- Closes the outside of a robot's right track and carries the outer ends of its axles and rods. 200 a year.
- Datum: front axle; x forward, y up. The plate's inner face rests on the rods' ends, 15 mm outside the belt's edge.
- Rods, with M5 ends: x −141, −215 and −289, each at y +22.2 and −22.2.
- Front bearing housing: 42 mm across, on the datum, with four M4 threads on a 16.5 mm radius at 45°. It finds its place on the shaft and is tightened last. The shaft is 12 mm across there, turns, and ends level with the plate's inner face.
- Idler axle: at x −412, y 0, with flats 9.9 mm apart, reaching 22 mm out from the inner face. It must slide 10 mm forward and 3.5 mm back, be pushed rearward by spanner, and stay where it is set.
- Belt pull on this end of the idler axle: up to 440 N, forward.
- Stay 20 mm above the glass, which lies at y −69.
- Wet, with hands close by.

One sheet can hold every bearing point and the tensioner, so this is 3 mm 5052, laser-cut and folded.

The idler's slot is 10.2 mm wide and open to the rear, and the plate goes on over the axle's flats from the side. It runs forward into a cut-out from which a tab, 38 mm wide, is bent outward. The tab has a hole for a press-in M5 nut, 12.5 mm from the plate's outer face, where a screw can push on the axle's end. At 440 N the tab's root sees 440 × 14 / 57 mm³ = 108 MPa, within the alloy's yield.

The top edge folds inward by 15 mm, which stiffens the long plate and still leaves 3 mm to the belt's edge.

The housing's four holes are 4.8 mm for M4, so the shaft decides where the housing sits. A 16 mm hole between them keeps the plate off the shaft's turning end. Rod holes are 5.5 mm. Three windows, 30 mm high, lighten the plate and leave 4.4 mm of metal beside the rod holes. The lower edge lies 37 mm above the glass.

The plate doesn't keep fingers out of the track: the belt runs onto its wheels and rollers 63 mm above and below the datum, beyond both edges, and the windows and the cut-out let a finger in too. The lower nips lie 6 mm above the glass, where the plate may not reach, so a weatherproof hand-crushing sign (ISO 7010 W024), 40 mm wide, is stuck on between the housing and the front window, and hands must stay off until the robot is switched off.

Square edges would cut a hand, so all are broken by 0.3 mm after laser cutting, before the sheet is folded. Only the press-in nut's hole keeps its square edges, as the nut grips by that metal.

The model, in FreeCAD:

```python
"""Outer plate right."""
# Not drawn: all cut edges are broken by 0.3 mm before folding, except at the press-in nut's hole,
# and a hand-crushing sign is stuck on between the housing and the front window

import math
import FreeCAD as App
import Part
from FreeCAD import Vector

PLATE = 3
CLEAR = {3: 3.4, 4: 4.5, 5: 5.5, 6: 6.6}  # ISO 273
CLINCH = {3: (4.2, 6.3, 1.5), 4: (5.4, 7.9, 2), 5: (6.4, 8.7, 2), 6: (8.7, 11, 4)}  # shank, body, height
PITCH = 8
BELT_TEETH = 153
WHEEL_TEETH = 50
WHEELBASE = (BELT_TEETH - WHEEL_TEETH) * PITCH / 2
ROD_RISE, ROD_PITCH, ROD_MID = 22.2, 74, -215
PIVOTS = [(ROD_MID + ROD_PITCH, -ROD_RISE), (ROD_MID - ROD_PITCH, -ROD_RISE)]
RODS = [(ROD_MID + k * ROD_PITCH, ROD_RISE) for k in (1, 0, -1)] + [(ROD_MID, -ROD_RISE)]
GUARD_X, GUARD_L, GUARD_LOW = -208, 473, -32
GUARD_TOP, GUARD_LIP, GUARD_CORNER = 37, 15, 5
GUARD_R, GUARD_EYE = 45, 16
WINDOWS, WINDOW_H = [(ROD_MID + 116, 69), (ROD_MID, 116), (ROD_MID - 116, 69)], 30
TAB_X, TAB_W, TAB_OUT, TAB_SCREW = -377, 38, 21, 12.5
CUP_SCREW_R = 16.5
CUP_SCREW_HOLE = 4.8  # ISO 273 coarse: the housing finds its place on the shaft, and is tightened last
IDLER_FLAT = 10
SLOT_PLAY = 0.1

FLAT = App.Placement()


def ring(radius, count, start=0):
    angles = [math.radians(start + 360 * k / count) for k in range(count)]
    return [(radius * math.cos(a), radius * math.sin(a)) for a in angles]


def leaf(plane, t, points):
    """A flat of sheet, with its underside in the plane."""
    corners = [Vector(x, y, 0) for x, y in points]
    flat = Part.Face(Part.makePolygon(corners + corners[:1])).extrude(Vector(0, 0, t))
    return flat.transformed(plane.toMatrix())


def box(x0, y0, x1, y1):
    return [(x0, y0), (x1, y0), (x1, y1), (x0, y1)]


def slot(x, length, height, t):
    r = height / 2
    x0, x1 = x - length / 2 + r, x + length / 2 - r
    edges = [
        Part.LineSegment(Vector(x0, -r, 0), Vector(x1, -r, 0)).toShape(),
        Part.Arc(Vector(x1, -r, 0), Vector(x1 + r, 0, 0), Vector(x1, r, 0)).toShape(),
        Part.LineSegment(Vector(x1, r, 0), Vector(x0, r, 0)).toShape(),
        Part.Arc(Vector(x0, r, 0), Vector(x0 - r, 0, 0), Vector(x0, -r, 0)).toShape(),
    ]
    return Part.Face(Part.Wire(edges)).extrude(Vector(0, 0, t))


def bend(a, b, t, angle):
    """Bends the sheet up by angle along its edge from a to b (the sheet lies to the left). Gives the bend and the plane in which it goes on."""
    radius = t
    a, b, up = Vector(a[0], a[1], 0), Vector(b[0], b[1], 0), Vector(0, 0, 1)
    along = (b - a).normalize()
    if angle > 0:
        centre, axis = a + up * (radius + t), along * -1
    else:
        centre, axis = a - up * radius, along
    profile = Part.Face(Part.makePolygon([a, b, b + up * t, a + up * t, a]))
    swing = App.Rotation(axis, abs(angle))
    turned = App.Rotation(swing.multVec(along.cross(up)), swing.multVec(along), swing.multVec(up), "ZXY")
    plane = App.Placement(centre + swing.multVec(a - centre), turned)
    return profile.revolve(centre, axis, abs(angle)), plane


def clipped(leg, wide, corner):
    """The outline of a flange whose outer corners are cut off."""
    return [(0, 0), (leg - corner, 0), (leg, corner), (leg, wide - corner), (leg - corner, wide), (0, wide)]


def holes(plane, points, d, depth):
    """Round holes that reach depth to both sides of the plane."""
    return [Part.makeCylinder(d / 2, 2 * depth, Vector(x, y, -depth)).transformed(plane.toMatrix()) for x, y in points]


def make_outer_plate_right():
    top = GUARD_TOP - 2 * PLATE
    lip = GUARD_L / 2 - GUARD_R + math.sqrt(GUARD_R**2 - top**2)
    root, leg = TAB_X, TAB_OUT - PLATE
    cut = root - 2 * PLATE - 0.5 - leg - PLATE

    plate = slot(GUARD_X, GUARD_L, 2 * GUARD_R, PLATE)
    plate = plate.common(leaf(FLAT, PLATE, box(-2 * WHEELBASE, GUARD_LOW, WHEELBASE, top)))
    for x, length in WINDOWS:
        plate = plate.cut(slot(x, length, WINDOW_H, PLATE))
    # The idler's slot runs into the lance from which the tension tab is bent
    plate = plate.cut(leaf(FLAT, PLATE, box(-2 * WHEELBASE, -IDLER_FLAT / 2 - SLOT_PLAY, cut, IDLER_FLAT / 2 + SLOT_PLAY)))
    plate = plate.cut(leaf(FLAT, PLATE, box(cut, -TAB_W / 2 - PLATE, root + PLATE, TAB_W / 2 + PLATE)))
    tab_root = leaf(FLAT, PLATE, box(root, -TAB_W / 2, root + PLATE, TAB_W / 2))

    guard_bend, guard = bend((GUARD_X + lip, top), (GUARD_X - lip, top), PLATE, -90)
    guard_flat = leaf(guard, PLATE, clipped(GUARD_LIP - 2 * PLATE, 2 * lip, GUARD_CORNER))
    tab_bend, tab = bend((root, TAB_W / 2), (root, -TAB_W / 2), PLATE, 90)
    tab_flat = leaf(tab, PLATE, clipped(leg, TAB_W, 4))
    plate = plate.multiFuse([tab_root, guard_bend, guard_flat, tab_bend, tab_flat]).removeSplitter()

    drills = holes(tab, [(TAB_SCREW - PLATE, TAB_W / 2)], CLINCH[5][0], PLATE)
    drills += holes(FLAT, RODS + PIVOTS, CLEAR[5], PLATE)
    drills += holes(FLAT, ring(CUP_SCREW_R, 4, 45), CUP_SCREW_HOLE, PLATE)
    drills += holes(FLAT, [(0, 0)], GUARD_EYE, PLATE)
    return plate.cut(drills).removeSplitter()


result = make_outer_plate_right()
Part.show(result)
```
